Could you design the block that steadies the lower end of a vertical ball screw? It sits in a channel in the carriage plate: 96 wide, floor 26 behind the screw's axis, with 20 mm of aluminium behind that floor. The plate's lower end is the height datum.

The screw ends in a 15 mm journal with a sealed 6002 bearing (32 x 9) pressed on; the bearing's top is at 40. The upper end of the screw is fixed, so this end must be free to grow by about 0.3 mm.

A slide passes in front, its back 26 from the axis. A 6 mm locating pin stands 4 proud of that back, 47 to one side of the axis, and is at height 36 when the slide is down. At the bottom of its travel it lands on two polyurethane buffers, 15 diameter with M4 studs, 38 either side of the axis, whose seats are at height 40. The drive can press on them with 8.4 kN in all. Make 60 a year.

The block is milled from 6061-T6 bar: 92 wide, for 2 mm of play each side in the channel, 40 high, and 46 deep. Its front is then 20 from the axis, 6 clear of the slide's back and 2 clear of the pin in it.

The bearing's seat is 32 in diameter and 10.5 deep, so 1.5 mm stays free under the bearing and the screw can lengthen. Below it a 28 mm bore runs through, leaving a 2 mm ledge.

The buffers' thrust is the real load. Two 6 mm pins in the back take it in shear: 8,400 / (2 x 28.3) = 149 MPa, with 70 MPa on the aluminium over 10 mm of pin. The thrust also acts 26 mm in front of the channel's floor and tries to tip the block. Four M6 screws at heights 10 and 30 hold it, with about 3.3 kN in each upper one. They go in from the front, heads sunk 10 deep, so nothing touches the slide.

CAD program (OpenSCAD, mm):

```openscad
// Foot block. Steadies the foot of the ball screw, and carries the slide's lower buffers; two pins place it and take their thrust.

$fn = 96;
eps = 0.01;

function row(count, pitch, middle = 0) =
    [for (k = [0 : count - 1]) middle + (k - (count - 1) / 2) * pitch];

function grid(across, along) = [for (a = across, b = along) [a, b]];

M4_PITCH = 0.7;
M4_DRILL = 3.3;
M6_CLEAR = 6.6;
M6_CBORE = 11;
LEAD_IN = 0.5;
PIN_D = 6;
PIN_SEAT = 12;
REAM_STOCK = 0.15;
CHANNEL_X = 26;
FOOT_BLOCK = [46, 92, 40];
FOOT_BOLTS = grid(row(2, 54), [10, 30]);
FOOT_PINS = grid(row(2, 26), [20]);
FOOT_BUFFER_Y = row(2, 76);
FOOT_BEARING = [15, 32, 9];
FOOT_FLOAT = 1.5;

length = FOOT_BLOCK[0];
width = FOOT_BLOCK[1];
height = FOOT_BLOCK[2];
d = FOOT_BEARING[1];
deep = FOOT_BEARING[2] + FOOT_FLOAT;

// A hole down from a face at z = 0.
module drill(d, depth) {
    translate([0, 0, -depth])
        cylinder(d = d, h = depth + eps);
}

// Blind tapped hole, drilled three pitches deeper.
module tap(size, drill_d, pitch, depth) {
    drill(size, depth);
    drill(drill_d, depth + 3 * pitch);
}

module counterbore(clear, cbore, depth, through) {
    drill(clear, through + eps);
    drill(cbore, depth);
}

// Hole for a locating pin, with a lead-in; drilled a little deeper.
module ream(depth) {
    drill(PIN_D, depth);
    translate([0, 0, -LEAD_IN])
        cylinder(r1 = PIN_D / 2, r2 = PIN_D / 2 + LEAD_IN + eps, h = LEAD_IN + eps);
    drill(PIN_D - REAM_STOCK, depth + 1);
}

// A round piece, from the [diameter, height] points of its half section.
module turned(points) {
    rotate_extrude()
        polygon([for (p = points) [p[0] / 2, p[1]]]);
}

difference() {
    translate([CHANNEL_X - length, -width / 2, 0])
        cube(FOOT_BLOCK);

    turned([
        [0, -eps], [d - 4, -eps], [d - 4, height - deep], [d, height - deep],
        [d, height - LEAD_IN], [d + 2 * (LEAD_IN + eps), height + eps], [0, height + eps]
    ]);

    for (p = FOOT_BOLTS)
        translate([CHANNEL_X - length, p[0], p[1]])
            rotate([0, -90, 0])
                counterbore(M6_CLEAR, M6_CBORE, 10, length);

    for (p = FOOT_PINS)
        translate([CHANNEL_X, p[0], p[1]])
            rotate([0, 90, 0])
                ream(PIN_SEAT);

    for (y = FOOT_BUFFER_Y)
        translate([0, y, height])
            tap(4, M4_DRILL, M4_PITCH, 10);
}
```
